Design the cap that carries a drone motor's magnet ring and drives the propeller. Heights are from the top of the upper bearing.

- Ring: steel, 129 inside, 134 outside, from -34 to +6. The magnets inside it end at 0.
- Stator: 120 mm across, up to 0; its windings reach 114 mm across and +4.
- Shaft: 15.01 mm, pressed in, up to +18.5. The bearing's inner ring, 20.4 mm outside, supports the hub.
- Propeller clamp: lies on top at +19, held by four M5 screws at x = ±20, y = ±5.4.

It turns at up to 2,700 rpm, passes 40 N m at peak and lifts 490 N. The ring must run true, since the air gap is under a millimetre. Air enters the motor from below and has to be drawn through the windings. Spray and dust come with it. Quantity: 4,800 a year.

Vanes, vents and a thin domed shell come straight from a die; the ring's seat and the shoulder above it are then turned. The alloy is A380.

The clamp's face and the hub's foot must run true as well: left as cast, they could tilt the propeller and the bearing's inner ring. So the casting has 0.5 mm of stock on each, which is turned off square to the bore, down to +19 and 0.

The rim enters the ring for 5.5 mm. It is turned to 129.08 mm, so two narrow lands press in and centre the ring. A dry press can loosen in the cold, since aluminium shrinks more than the steel round it, so a groove between the lands, 2 mm wide and 0.1 deep, holds retaining compound. At 2 MPa it carries π × 129 × 2 × 2 × 0.0645 = 105 N m, against 40.

Eight vents open the shoulder, and the rim below them stays whole. Eight vanes between the vents fling air out and so draw it up through the windings, which they clear by about 2 mm.

The hub is reamed to 14.97 mm and its foot is 19.8 mm across, so it rests only on the bearing's inner ring. Bosses, 11 mm deep, give the M5 screws full threads in a shell about 3 mm thick.

The part in CadQuery (millimetres):

```python
"""Rotor cap. Its z = 0 lies 45 mm under the top of the upper bearing. The magnet ring is pressed on wet with retaining compound (Loctite 648): the lands centre it, and the bond carries its torque."""

from math import radians, tan
import cadquery as cq

STATOR_Z = 13
STATOR_H = 32
TOWER_H = STATOR_Z + STATOR_H
SHAFT_D = 15
SHAFT_SEAT = 15.01
MOTOR_D = 134
RING_TOP = 51
RING_SEAT = 129
RING_PRESS = 0.08
RING_GRIP = 5.5
BOND_W, BOND_DEPTH, BOND_RAMP, BOND_LAND = 2, 0.1, 0.3, 1  # a groove for retaining compound between the two lands of the magnet ring's seat
CAP_TOP, VANES, VENT_R, VENT_ANGLE = 64, 8, 57.5, 35
CLAMP_SCREWS = [(x, y) for x in (-20, 20) for y in (-5.4, 5.4)]


def turned(profile):
    """A profile of (radius, height) revolved about Z."""
    return cq.Workplane("XZ").polyline(profile).close().revolve(360, (0, 0, 0), (0, 1, 0))


CAP_RIM, CAP_FOOT, CAP_BORE = RING_TOP + 2, RING_TOP - RING_GRIP, SHAFT_SEAT - 0.04
CAP_STOCK = 0.5  # on the casting's clamp face and hub foot, turned off square to the bore
RIM_SEAT, RIM_BORE = (RING_SEAT + RING_PRESS) / 2, RING_SEAT / 2 - 3.2  # radii
BOND_TOP = RING_TOP - BOND_LAND - BOND_RAMP
BOND_GROOVE = [(RIM_SEAT, BOND_TOP - BOND_W - BOND_RAMP), (RIM_SEAT - BOND_DEPTH, BOND_TOP - BOND_W), (RIM_SEAT - BOND_DEPTH, BOND_TOP), (RIM_SEAT, BOND_TOP + BOND_RAMP)]
RIM_PROFILE = [(RIM_SEAT - 0.5, CAP_FOOT), (RIM_SEAT, CAP_FOOT + 1), *BOND_GROOVE, (RIM_SEAT, RING_TOP)]
CAP_INSIDE = [(RIM_BORE + 0.3, CAP_FOOT), (RIM_BORE, CAP_RIM - 0.5), (VENT_R - 0.5, CAP_TOP - 6.5), (28, CAP_TOP - 3)]


def cap_vent():
    r = MOTOR_D / 2 + 15
    y = r * tan(radians(VENT_ANGLE / 2))
    vent = (
        cq.Sketch()
        .polygon([(0, 0), (r, -y), (r, y), (0, 0)])
        .circle(VENT_R, mode="s")
        .clean()
        .vertices("<X")
        .fillet(2.5)
    )
    return cq.Workplane("XY").placeSketch(vent).extrude(CAP_TOP - CAP_RIM, taper=-3).translate((0, 0, CAP_RIM))


def rotor_cap_casting():
    """Its rim goes into the magnet ring all round. Its vanes fling the cooling air out through the vents in its shoulder."""
    r = MOTOR_D / 2
    outside = [(0, CAP_TOP + CAP_STOCK), (28, CAP_TOP + CAP_STOCK), (29, CAP_TOP - 0.1), (r - 6, CAP_TOP - 3.8), (r - 0.1, CAP_RIM + 0.5), (r, RING_TOP - 0.5), (RIM_SEAT + 0.6, RING_TOP - 0.5), (RIM_SEAT + 0.4, CAP_FOOT)]
    hub = [(12, CAP_TOP - 3), (11.4, TOWER_H + 2), (10, TOWER_H + 1.5), (9.87, TOWER_H - CAP_STOCK), (0, TOWER_H - CAP_STOCK)]
    side = (
        cq.Workplane("XZ")
        .polyline([(8, CAP_RIM), (r - 4, RING_TOP), (r - 4, CAP_RIM + 2), (VENT_R, CAP_TOP - 5), (28, CAP_TOP - 2), (8, CAP_TOP - 2)])
        .close()
        .extrude(3, both=True)
    )
    vane = (
        cq.Workplane("XY")
        .moveTo(r / 2, 0)
        .rect(r, 4)
        .extrude(CAP_TOP - RING_TOP + 1, taper=2)
        .mirror("XY")
        .translate((0, 0, CAP_TOP))
        .intersect(side)
    )
    vent = cap_vent()
    pad = (
        cq.Workplane("XY")
        .placeSketch(cq.Sketch().rect(9.6, 20.8).vertices().fillet(4))
        .extrude(10, taper=2)
        .mirror("XY")
        .translate((0, 0, CAP_TOP - 1))
    )
    bore_h = CAP_TOP - TOWER_H + 2 * CAP_STOCK
    bore = cq.Solid.makeCone(
        (SHAFT_D - 1) / 2,
        (SHAFT_D - 1) / 2 - bore_h * tan(radians(1)),
        bore_h,
        cq.Vector(0, 0, TOWER_H - CAP_STOCK),
    )

    cap = turned(outside + CAP_INSIDE + hub)
    for i in range(VANES):
        cap = cap.union(vane.rotate((0, 0, 0), (0, 0, 1), (i + 0.5) * 360 / VANES))
    for i in range(VANES):
        cap = cap.cut(vent.rotate((0, 0, 0), (0, 0, 1), i * 360 / VANES))
    for x, _ in CLAMP_SCREWS[::2]:
        cap = cap.union(pad.translate((x, 0, 0)))
    return cap.cut(cq.Workplane(obj=bore))


# faces the clamp's seat and the hub's foot
seat_facing = cq.Workplane("XY", origin=(0, 0, CAP_TOP)).circle(MOTOR_D / 2).extrude(2 * CAP_STOCK)
foot_facing = cq.Workplane("XY", origin=(0, 0, TOWER_H)).circle(MOTOR_D / 2).extrude(-2 * CAP_STOCK)

result = (
    rotor_cap_casting()
    .cut(turned([*RIM_PROFILE, (MOTOR_D, RING_TOP), (MOTOR_D, CAP_FOOT)]))
    .cut(seat_facing)
    .cut(foot_facing)
    .faces(">Z")
    .workplane(origin=(0, 0, CAP_TOP))
    .pushPoints(CLAMP_SCREWS)
    .hole(5, 13)  # M5
    .pushPoints([(0, 0)])
    .hole(CAP_BORE)
)
```
